This is the right lower link of a camera dolly's folding lift arm, and it houses the lift's drive. Datum: shoulder axis and the dolly's middle; u toward the elbow, v up, y right, in mm.

- Shoulder: two 50 x 80 x 16 bearings, starting at y 76 and 122.
- Elbow at u 380: a 17 mm square axle end, shouldered at y 102, clamped at y 118.
- Ball screw at y 82, v -102, u 56 to 462. Its end cap sits at u 474: 44 mm spigot, four M5 at ±21.
- Screw's rail: foot at v -145, u 78 to 418, M4 every 40.
- Chain return fork at u 114, v -39, y 68 to 96, pulls toward the elbow with 12.7 kN at peak.
- Motor, 60 square and 170 long, at y 142, v 19; belt at u 66.
- Lowered 15°, the link must clear steered tyres and brake pedals beyond y 151, below a line from (46, -88) to (162, -57). Lower down, beside the ball screw, the tyres come in to y 130.
- Room: y 47 to 190, but at the shoulder only to y 175, where the fixed stub's flange begins, 55 in radius.
- 50 a year.

Chain, screw, belt and motor all need true positions to each other, so I mill one housing from 6061 plate and don't bolt up a frame. At 50 a year that also avoids a casting's pattern.

A 6 mm web at y 112 to 118 divides it. Chain and screw lie on the inner side, the motor and most cables on the outer. A 10 mm rim, 176 mm deep with round ends, carries the bending. A box below it holds screw and rail. Inside corners have radii of 8 to 10 mm for ordinary long cutters.

The fork's 12.7 kN is the hardest load. A beam 36 mm wide leads it straight to the elbow boss: its smallest section, with the web, is 36 x 16 mm, so 12,700 / 576 = 22 MPa directly. Two cross ribs lead the offset bending into the upper rim; that is still to be tested.

The lower outer edge is scooped out near the shoulder for the tyres and pedals. The elbow's square is broached, so the axle can't turn in the link.

The model, in FreeCAD:

```python
"""Right link."""

import math

import FreeCAD as App
import Part
from FreeCAD import Vector

SHEET = 1.9
LINK = 380
LINK_R = 88
RIM = 10
LOWER_IN = 47.5 + SHEET
RIGHT_OUT = 172
WEB, SEAT, ELBOW_BOSS = (112, 118), 102, 24  # the lower links' web, where their elbow bosses begin, and the radius of these
SHOULDER_BEARINGS = (76, 122)  # where each of the link's two bearings begins
AXLE_SQUARE = (17, 1.5)
BOX_U, BOX_V, BOX_OUT, BOX_FLOOR = (37, 474), (-155, -60), 126, 121
CAP_SCREW_R = 56
DRIVE_Y = 82
DRIVE_TEETH = 22
RETURN_TEETH = 9
SCREW_V = -102
BLOCK_U = (82, 92)
RAIL_SCREWS = range(88, 418, 40)
SENSORS_U = (108, 402.5)
BELT_U = 66
MOTOR_AT = (142, 19)
MOTOR_FEET = 43
GUARD_U = (226, 329)
CABLE_WINDOW = (132, -54)
FORK_HALF = 14
FORK_SCREWS = (47, 69)
BED, BED_HALF, ABUTMENT, RIBS_U, RIB_W = (30, 235), 18, (122, 165), (156, 287), 24  # what the fork lies on and pushes against, and the ribs under both
SCOOP, SCOOP_Y, SCOOP_WALL = [(46, -88), (162, -57), (200, -88)], 151, 6  # the right link is cut away here, where a steered pedal or tyre passes under the lowered arm
BRAKE_LEAD_AT = (420, -55)  # the hole for the screw brake's lead
CHAIN_PITCH = 19.05  # ISO 606, 12B
RETURN_U = 114.3
PITCH = {3: 0.5, 4: 0.7, 5: 0.8, 6: 1, 8: 1.25, 10: 1.5, 12: 1.75}
CLEAR = {3: 3.4, 4: 4.5, 5: 5.5, 6: 6.6, 8: 9, 10: 11, 12: 13.5}
BEARINGS = {"6010": (50, 80, 16)}
TIGHT = 0.005  # interference on the radius of a bearing's k5 journal and M7 seat
UP = (0, 0, 1)
DOWN = (0, 0, -1)
AFT = (1, 0, 0)
LEFT = (0, -1, 0)
RIGHT = (0, 1, 0)
SIDES = (-1, 1)


def on(x, y, z, out):
    """A place on a face, with the direction that points out of the face."""
    return Vector(x, y, z), Vector(*out)


def polar(r, angle, centre=(0, 0)):
    return centre[0] + r * math.cos(math.radians(angle)), centre[1] + r * math.sin(math.radians(angle))


def both_sides(points):
    return [(x, -y) for x, y in points] + list(points)


def disc(r, at=(0, 0)):
    return Part.Face(Part.Wire(Part.makeCircle(r, Vector(at[0], at[1], 0))))


def polygon(points, r=0):
    """A convex face, with its corners rounded if r is given."""
    points = [Vector(p[0], p[1], 0) for p in points]
    if not r:
        return Part.Face(Part.makePolygon(points + points[:1]))
    arcs = []
    for k, p in enumerate(points):
        back = (points[k - 1] - p).normalize()
        ahead = (points[(k + 1) % len(points)] - p).normalize()
        half = back.getAngle(ahead) / 2
        inward = (back + ahead).normalize()
        reach = r / math.tan(half)
        arcs.append((p + back * reach, p + inward * (r / math.sin(half) - r), p + ahead * reach))
    edges = []
    for k, arc in enumerate(arcs):
        edges.append(Part.Arc(*arc).toShape())
        edges.append(Part.LineSegment(arc[2], arcs[(k + 1) % len(arcs)][0]).toShape())
    return Part.Face(Part.Wire(edges))


def oblong(xs, ys, r=0):
    return polygon([(xs[0], ys[0]), (xs[1], ys[0]), (xs[1], ys[1]), (xs[0], ys[1])], r)


def union(*faces):
    """One face from several that overlap or touch."""
    solids = [f.extrude(Vector(0, 0, -1)) for f in faces]
    solid = solids[0].multiFuse(solids[1:]).removeSplitter()
    return [f for f in solid.Faces if f.BoundBox.ZMin > -0.5][0]


def fill_corners(face, r):
    """Gives the face's hollow corners the radius that a cutter leaves."""
    outer, *holes = sorted(face.Wires, key=lambda w: w.BoundBox.DiagonalLength, reverse=True)
    filled = Part.Face(outer).makeOffset2D(r).makeOffset2D(-r)
    for hole in holes:
        filled = filled.cut(Part.Face(hole).makeOffset2D(-r).makeOffset2D(r))
    return filled.Faces[0]


def across(face, y0, y1):
    """Extrudes a face drawn in x and z."""
    upright = face.rotated(Vector(0, 0, 0), Vector(1, 0, 0), 90)
    return upright.translated(Vector(0, y0, 0)).extrude(Vector(0, y1 - y0, 0))


def drilled(places, d, depth):
    return [Part.makeCylinder(d / 2, depth, at, -out) for at, out in places]


def flared(places, r_face, r_deep, depth):
    return [Part.makeCone(r_face, r_deep, depth, at, -out) for at, out in places]


def tapped(places, d, depth):
    return drilled(places, d, depth) + drilled(places, round(d - PITCH[d] + 0.01, 1), depth + 2 * PITCH[d])


def countersunk(places, d, depth):
    return drilled(places, CLEAR[d], depth) + flared(places, 1.12 * d, d / 2, 0.62 * d)


def seat_of(size):
    return round(BEARINGS[size][1] - 2 * TIGHT, 2)


def bearing_seat(place, size, relief):
    """A seat with a lead-in, as deep as the bearing, and room for the inner ring beyond its shoulder."""
    _, outside, width = BEARINGS[size]
    return (drilled([place], seat_of(size), width)
            + drilled([place], outside - 6, width + relief)
            + flared([place], seat_of(size) / 2 + 0.5, seat_of(size) / 2, 0.5))


def tops(points, z):
    return [on(x, y, z, UP) for x, y in points]


def unders(points, z):
    return [on(x, y, z, DOWN) for x, y in points]


def flanks(points, y, side):
    """Places for points (x, z) on a face that looks to one side."""
    return [on(x, y, z, (0, side, 0)) for x, z in points]


def pitch_radius(teeth):
    return CHAIN_PITCH / 2 / math.sin(math.pi / teeth)


ELBOW = (LINK, 0)
INSIDE_R, RIM_MIDDLE = LINK_R - RIM, LINK_R - RIM / 2
RIM_SCREWS, END_SCREWS = both_sides([(u, RIM_MIDDLE) for u in (55, 184, 313)]), both_sides([polar(RIM_MIDDLE, 116)])
BACK_SCREWS = [(21, 106), (5, 163), (136, 163), (349, 163)]  # in the link's back, by u and y
OUTER_SCREWS, LEFT_SCREWS = RIM_SCREWS + [polar(RIM_MIDDLE, a, ELBOW) for a in (-70, 0, 70)], RIM_SCREWS + END_SCREWS
RIGHT_OUTER_SCREWS = [(u, v) for u, v in OUTER_SCREWS if v > 0 or u > SCOOP[-1][0]]
HUB_SCREWS = [polar(RIM_MIDDLE, a, ELBOW) for a in (-20, 35, 90)]
BOX_SCREWS = [(u, BOX_V[0] + RIM / 2) for u in (60, 190, 320, 450)]
RIGHT_SCREWS = [(u, v) for u, v in LEFT_SCREWS if v > 0 or u < 0] + BOX_SCREWS
BOX_COVER_SCREWS = BOX_SCREWS[1:] + [(BOX_U[1] - RIM / 2, BOX_V[1] - 12)]
CAP_SCREWS = [polar(CAP_SCREW_R, 45 + 90 * k, ELBOW) for k in range(4)]
THRUST_SCREWS = [(DRIVE_Y + a * 21, SCREW_V + b * 21) for a in SIDES for b in SIDES]
BLOCK_SCREWS = [(sum(BLOCK_U) / 2, v) for v in (-113, -96)]
MOTOR_WINDOW = (BELT_U - 15, 265), (MOTOR_AT[1] - 35, MOTOR_AT[1] + 35)
FOOT_SCREWS = [(sum(BLOCK_U) / 2, MOTOR_AT[1] + s * MOTOR_FEET) for s in SIDES]
DRIVE_R = pitch_radius(DRIVE_TEETH)
RETURN_AT = (RETURN_U, pitch_radius(RETURN_TEETH) - DRIVE_R)
FORK_ANGLE = math.degrees(math.atan2(-RETURN_AT[1], LINK - RETURN_U))
FORK = App.Placement(Vector(RETURN_AT[0], RETURN_AT[1], 0), App.Rotation(Vector(0, 0, 1), FORK_ANGLE))
BED_Y = DRIVE_Y + FORK_HALF
BED_SCREWS = [polar(s, FORK_ANGLE, RETURN_AT) for s in FORK_SCREWS]
SHOULDER_W = BEARINGS["6010"][2]
RAIL_V, CARRIAGE_V = BOX_V[0] + RIM, (BOX_V[0] + RIM + 16, -76.5)


def link_shape(r):
    return Part.Face(Part.Wire([
        Part.LineSegment(Vector(0, -r, 0), Vector(LINK, -r, 0)).toShape(),
        Part.Arc(Vector(LINK, -r, 0), Vector(LINK + r, 0, 0), Vector(LINK, r, 0)).toShape(),
        Part.LineSegment(Vector(LINK, r, 0), Vector(0, r, 0)).toShape(),
        Part.Arc(Vector(0, r, 0), Vector(-r, 0, 0), Vector(0, -r, 0)).toShape(),
    ]))


def right_link_shape(less=0):
    """The link with the ball screw's box under it."""
    us = (BOX_U[0] + less, BOX_U[1] - less)
    vs = (BOX_V[0] + less, BOX_V[1] - 0.8 * less)
    return fill_corners(union(link_shape(LINK_R - less), oblong(us, vs, 8.2)), 9.9)


def scooped(r, wall=0):
    """A link's outline of radius r, less the scoop and the wall that is left over it."""
    (u0, v0), (u1, v1), (u2, v2) = SCOOP
    scoop = polygon([(2 * u0 - u1, 2 * v0 - v1), (2 * u2 - u1, 2 * v2 - v1), (u1, v1)], 10)
    if wall:
        scoop = scoop.makeOffset2D(wall)
    face = link_shape(r).cut(scoop).Faces[0]
    if wall:
        face = face.makeOffset2D(-9.9).makeOffset2D(9.9)
    return face


def beam(s0, s1):
    """A stretch of the line from the fork to the elbow, as wide as the fork's bed."""
    corners = [(s0, -BED_HALF), (s1, -BED_HALF), (s1, BED_HALF), (s0, BED_HALF)]
    return polygon([FORK.multVec(Vector(s, t, 0)) for s, t in corners])


def fork_bed():
    """A beam from the fork to the elbow, and two ribs across the link, take the pull of both runs of the drive chain"""
    ribs = [oblong((u - RIB_W / 2, u + RIB_W / 2), (CARRIAGE_V[1] + 2.5, INSIDE_R)) for u in RIBS_U]
    back = oblong((RIBS_U[0] - 40, RIBS_U[1] + 40), (INSIDE_R, LINK_R))
    bed = fill_corners(union(beam(*BED), *ribs, back), 9.9)
    length = math.hypot(LINK - RETURN_AT[0], RETURN_AT[1])
    to_the_boss = fill_corners(union(beam(BED[1], length), disc(ELBOW_BOSS, ELBOW)), 9.9)
    return [across(bed, BED_Y, WEB[0]), across(to_the_boss, SEAT, WEB[0]), across(beam(*ABUTMENT), DRIVE_Y - 12, BED_Y)]


def back_threads():
    places = tops(BACK_SCREWS, LINK_R)
    return drilled(places, 4, RIM) + flared(places, 4.48, 2, 2.48)


inner, outer = SHOULDER_BEARINGS

part = across(right_link_shape(), LOWER_IN, BOX_OUT)
part = part.fuse(across(link_shape(LINK_R), BOX_OUT, SCOOP_Y))
part = part.fuse(across(scooped(LINK_R), SCOOP_Y, RIGHT_OUT)).removeSplitter()
part = part.cut(across(right_link_shape(less=RIM), LOWER_IN, WEB[0]))
part = part.cut(across(scooped(INSIDE_R, SCOOP_WALL), WEB[1], RIGHT_OUT))

# room for the ball screw, the cable and the belt
part = part.cut(across(oblong((BOX_U[0] + RIM, BOX_U[1] - RIM), (RAIL_V, -86), 8.2), WEB[0], BOX_FLOOR))
part = part.cut(across(oblong((BELT_U - 4, CABLE_WINDOW[0]), (-100, CABLE_WINDOW[1]), 8.2), WEB[0], BOX_FLOOR))
part = part.cut(across(oblong((BELT_U - 15, BELT_U + 15), (-96, 10), 8.2), WEB[0], BOX_FLOOR + 2))
part = part.cut(across(oblong((BELT_U - 15, BELT_U + 15), (-82, 10), 8.2), WEB[0], BOX_OUT))

for piece in fork_bed():
    part = part.fuse(piece)
part = part.removeSplitter()
part = part.cut(tapped(flanks(BED_SCREWS, BED_Y, -1), 8, WEB[1] - BED_Y))
part = part.cut(across(oblong(*MOTOR_WINDOW, 8.2), WEB[0] - 1, WEB[1]))

part = part.fuse(across(disc(48), inner, outer + SHOULDER_W)).removeSplitter()
for place in (on(0, inner, 0, LEFT), on(0, outer + SHOULDER_W, 0, RIGHT)):
    part = part.cut(bearing_seat(place, "6010", outer - inner - SHOULDER_W))

# The axle's squares make both lower links turn as one.
size, corner = AXLE_SQUARE
part = part.cut(across(oblong((LINK - size / 2, LINK + size / 2), (-size / 2, size / 2), corner), SEAT, WEB[1]))

part = part.cut(back_threads())
part = part.multiFuse([across(disc(7, at), WEB[1], RIGHT_OUT) for at in CAP_SCREWS]).removeSplitter()
part = part.cut(drilled(flanks([BRAKE_LEAD_AT], WEB[1], 1), 8, WEB[1] - WEB[0]))
part = part.cut(tapped(flanks(RIGHT_OUTER_SCREWS + END_SCREWS + CAP_SCREWS, RIGHT_OUT, 1), 4, 12))
part = part.cut(tapped(flanks(RIGHT_SCREWS + HUB_SCREWS, LOWER_IN, -1), 4, 12))
part = part.cut(tapped(flanks(BOX_COVER_SCREWS, BOX_OUT, 1), 4, 12))
part = part.cut(drilled(flanks(FOOT_SCREWS, WEB[0], -1), 7, WEB[1] - WEB[0]))  # the motor slides 1 each way, to tension the belt
part = part.cut(countersunk(flanks(BLOCK_SCREWS, BOX_OUT, 1), 5, BOX_OUT - BOX_FLOOR))
part = part.cut(drilled(flanks([(u, SCREW_V) for u in SENSORS_U], BOX_OUT, 1), 3, BOX_OUT - BOX_FLOOR))
part = part.cut(countersunk(unders([(u, DRIVE_Y) for u in RAIL_SCREWS], BOX_V[0]), 4, RIM))
part = part.cut(countersunk(tops([(u, DRIVE_Y) for u in GUARD_U], LINK_R), 3, RIM))
part = part.cut(drilled([on(BOX_U[1], DRIVE_Y, SCREW_V, AFT)], 44, RIM))
part = part.cut(drilled([on(BOX_U[1], y, v, AFT) for y, v in THRUST_SCREWS], CLEAR[5], RIM + 1))

result = part.removeSplitter()
Part.show(result)
```
